This is the frame of a robot's left hand. Depths are from the wrist axis towards the fingertips; x runs along the jaws' travel.

- Wrist yoke: flat web at 24 mm, M2.5 screws at ±6 mm in x and ±8 mm across.
- Servo: 28.5 (x) x 46.5 x 34 mm, from 29 to 63 mm deep, output on the hand's axis towards the fingers. The case reaches 35.25 mm behind the axis, with M2.5 threads in its sides and tail. It goes in from the finger side; its lead is plugged in afterwards, on the -x side.
- Rail bar: 114 x 18 x 4 mm, seated at 75 mm, M3 screws at ±53 and ±5.5 mm. The rail under it is 100 mm long and reaches 83.8 mm deep.
- Two racks, backs 18.9 mm from the middle, travel out to x = ±47 mm. Each is pushed outward with 7 N.
- Loose wires must not catch on the rail's ends. Wire guides need M2.5 fixing points.
- Payload 0.2 kg, grip 20 N. Five a year.

The body combines a servo socket, a rack chamber and covers over the rail's ends. Printed in PA12 it is one piece; milled, it would be several, and five a year justify no mould.

The socket has 0.2 mm of play a side and 2.8 mm walls. Its mouth is flared at 63 mm; round the tail the walls run on to 66 mm without a flare, so the servo is lined up there by eye. Six M2.5 screws hold the servo by its sides and tail. A 5 mm floor separates it from the yoke and takes four heat-set inserts.

The rack chamber is 38.6 mm wide. Its walls stand 0.4 mm behind the racks, so they back the teeth against the 7 N push. The -y wall is open for 28.9 mm opposite the pinion, where the servo goes in. The rack there leans on the wall at both sides of the opening up to 20 mm of jaw travel, and beyond that at the outer side only, 14.5 mm from the push; the finger's carriage bears the 0.1 N m that this leaves. The chamber reaches to x = ±47.8 mm, just past the racks' travel.

Two wings carry the body out to 76 and 73 mm, beyond the bar's ends at 57 mm, for wires to slide over them. The -x wing's lower corner, at x = -60 mm, is 86 mm deep. That puts the wing's lower edge at 86.4 mm where the rail ends, at x = -50 mm, 2.6 mm deeper than the rail. With the corner at 78 mm the edge would be only 81.8 mm deep there: the rail's end would stand 2 mm out of it, the bar's screw heads would stand out too, and wires could catch on both. The +x wing's slope is plain: a lug for the wire guide would stand 5 mm out, to x = 79 mm, and stop the wires, and the insert takes the guide without it. The wings are hollowed next to the servo, to save weight at the end of the arm, and each has an insert for a wire guide. A trough on the -x side, 22 mm wide, leads the plug to the servo's socket.

The model, in CadQuery:

```python
"""Left gripper body. The origin is on the wrist axis; depths run along -z, and the servo's tail points to -y."""

import cadquery as cq

JAW_STROKE = 25
CLEAR = {2: 2.2, 2.5: 2.7, 3: 3.4, 4: 4.5, 5: 5.5, 6: 6.6}
CAP_HEAD = {2: (3.8, 1.5), 2.5: (4.5, 2), 3: (5.5, 2.5), 4: (7, 3), 5: (8.5, 4), 6: (10, 5)}  # ISO 4762: head, key
INSERT_L = 4
PRINT_FIT, PRINT_LEAD_IN = 0.2, 1  # a side, between a printed socket and a servo
MEDIUM = dict(width=28.5, nose=11.25, tail=35.25, depth=34, side_y=(-4, -28), side_z=6, end_x=8)
SMALL_YOKE = dict(reach=24)
HAND_FLOOR = 5
HAND_WALL = 3
HAND_SERVO_Z = -SMALL_YOKE["reach"] - HAND_FLOOR - MEDIUM["depth"] / 2
BAR_Z = -75
BAR_W = 18
BAR_L = 114
RAIL = dict(block=(22.5, 17))  # size 7 miniature rail
CARRIAGE_X = 14
BAR_SCREW_X = CARRIAGE_X + JAW_STROKE + RAIL["block"][0] / 2 + CAP_HEAD[3][0] / 2  # the heads stop the carriages
BAR_SCREW_PITCH = 11
WING = [(24, -30, 3), (26, -46, 6), (56, -57, 3), (77, -78, 2), (62, -93, 2), (40, -87, 10)]  # the hand's outer side, from the wrist: x, z, radius
FIN = [(-36, -87, 0), (-60, -86, 3), (-73, -51, 2), (-53, -33, 2), (-26, -40, 4), (-24, -30, 3)]  # the other side, back to the wrist; its lower edge covers the rail's end
WING_HALF, WING_TIP_HALF, WING_TAPER_X, WING_WALL = 21.5, 13, 50, 2.2
WING_SCREWS_AT = [(-64, -54), (66, -79)]  # the wire guides' screws: x, z
FIN_RIBS_X, FIN_RIB_Z, FIN_RIB = (-36, -30, -24), (-80, -66), (2.5, 1)  # wide, high
PLUG_TROUGH = (42, 22, -17)  # room to work the gripper servo's plug: how far out, how wide, its floor
BOTH = (-1, 1)


def outline(corners):
    """A sketch through corners (u, v, radius)."""
    points = [(u, v) for u, v, _ in corners]
    sketch = cq.Sketch().polygon(points + points[:1])
    for u, v, radius in corners:
        if radius:
            sketch = sketch.vertices(cq.selectors.NearestToPointSelector((u, v, 0))).fillet(radius).reset()
    return sketch


def block(x0, x1, y0, y1, z0, z1):
    return cq.Workplane("XY").box(abs(x1 - x0), abs(y1 - y0), abs(z1 - z0)).translate(((x0 + x1) / 2, (y0 + y1) / 2, (z0 + z1) / 2))


w, top = MEDIUM["width"] / 2 + HAND_WALL, -SMALL_YOKE["reach"]
seat_z, face = HAND_SERVO_Z + MEDIUM["depth"] / 2, HAND_SERVO_Z - MEDIUM["depth"] / 2
low, tip, room = WING[4][1], WING[3][0], WING_HALF - WING_WALL
nose_y, tail_y = MEDIUM["nose"] + HAND_WALL, -MEDIUM["tail"] - HAND_WALL

plan = [(WING_TAPER_X, -WING_HALF), (tip - 17, -WING_TIP_HALF), (tip + 1, -WING_TIP_HALF)]
plan += [(x, -y) for x, y in plan[::-1]]
plan += [(-x, y) for x, y in plan[::-1]]

body = cq.Workplane("XZ", origin=(0, -WING_HALF, 0)).placeSketch(outline(WING + FIN)).extrude(-2 * WING_HALF)
body = body.intersect(cq.Workplane("XY", origin=(0, 0, top)).polyline(plan).close().extrude(low - top))
housing = outline([(nose_y, top, 2), (tail_y, top, 5), (tail_y, face - HAND_WALL, 3), (nose_y, face - HAND_WALL, 0)])
body = body.union(cq.Workplane("YZ", origin=(-w, 0, 0)).placeSketch(housing).extrude(2 * w))
body = body.cut(block(-WING_TAPER_X + WING_WALL, WING_TAPER_X - WING_WALL, -room, room, face, low))  # room for the racks

# A printed socket for the servo, with a flared mouth
socket_y = (MEDIUM["nose"] - MEDIUM["tail"]) / 2
socket_w = MEDIUM["width"] + 2 * PRINT_FIT
socket_l = MEDIUM["nose"] + MEDIUM["tail"] + 2 * PRINT_FIT
body = body.cut(cq.Workplane("XY", origin=(0, socket_y, seat_z)).rect(socket_w, socket_l).extrude(low - seat_z))
body = body.cut(
    cq.Workplane("XY", origin=(0, socket_y, face))
    .rect(socket_w + 2 * PRINT_LEAD_IN, socket_l + 2 * PRINT_LEAD_IN)
    .workplane(offset=PRINT_LEAD_IN)
    .rect(socket_w, socket_l)
    .loft()
)
body = body.cut(block(-BAR_L / 2 - 0.5, BAR_L / 2 + 0.5, -BAR_W / 2 - 0.5, BAR_W / 2 + 0.5, BAR_Z, low))

out, wide, floor = PLUG_TROUGH
servo_screws = [(MEDIUM["side_y"][1], HAND_SERVO_Z + s * MEDIUM["side_z"]) for s in BOTH]
for s, roof, front in zip(BOTH, ((-43, -38), (-49, -56)), (floor + WING_WALL, -room)):  # hollows
    inner, outer = s * (w + 3), s * (WING_TAPER_X - 4)
    body = body.cut(
        cq.Workplane("XZ", origin=(0, front, 0))
        .polyline([(inner, roof[0]), (outer, roof[1]), (outer, face), (inner, face)])
        .close()
        .extrude(front - room)
    )
    body = body.cut(
        cq.Workplane("YZ", origin=(s * w, 0, 0))
        .pushPoints(servo_screws)
        .circle((CLEAR[2.5] + 0.2) / 2)
        .extrude(-s * HAND_WALL)
    )
body = body.cut(block(-59, -out, WING_WALL - WING_TIP_HALF, WING_TIP_HALF - WING_WALL, face, -43).edges("|Y").fillet(3))
body = body.cut(block(-MEDIUM["width"] / 2, -out, -WING_HALF - 3, floor, HAND_SERVO_Z - wide / 2, HAND_SERVO_Z + wide / 2))

for x in FIN_RIBS_X:
    rib = (
        cq.Workplane("XZ", origin=(x, -WING_HALF, sum(FIN_RIB_Z) / 2))
        .rect(FIN_RIB[0], FIN_RIB_Z[1] - FIN_RIB_Z[0])
        .extrude(FIN_RIB[1])
        .edges("|Y")
        .fillet(1)
    )
    body = body.union(rib)

# Insert holes for the web and the bar
body = body.cut(
    cq.Workplane("XY", origin=(0, 0, top))
    .rarray(2 * MEDIUM["side_z"], 2 * MEDIUM["end_x"], 2, 2)
    .circle((2.5 + 1) / 2)
    .extrude(-HAND_FLOOR)
)
body = body.cut(
    cq.Workplane("XY", origin=(0, 0, BAR_Z))
    .rarray(2 * BAR_SCREW_X, BAR_SCREW_PITCH, 2, 2)
    .circle((3 + 1) / 2)
    .extrude(INSERT_L + 4)
)

# The servo's tail screws, and insert holes for the wire guides
body = body.cut(
    cq.Workplane("XZ", origin=(0, tail_y, 0))
    .pushPoints([(s * MEDIUM["end_x"], HAND_SERVO_Z + MEDIUM["side_z"]) for s in BOTH])
    .circle((CLEAR[2.5] + 0.2) / 2)
    .extrude(-HAND_WALL)
)
body = body.cut(
    cq.Workplane("XZ", origin=(0, -WING_TIP_HALF, 0))
    .pushPoints(WING_SCREWS_AT)
    .circle((2.5 + 1) / 2)
    .extrude(-(INSERT_L + 3))
)

result = body
```
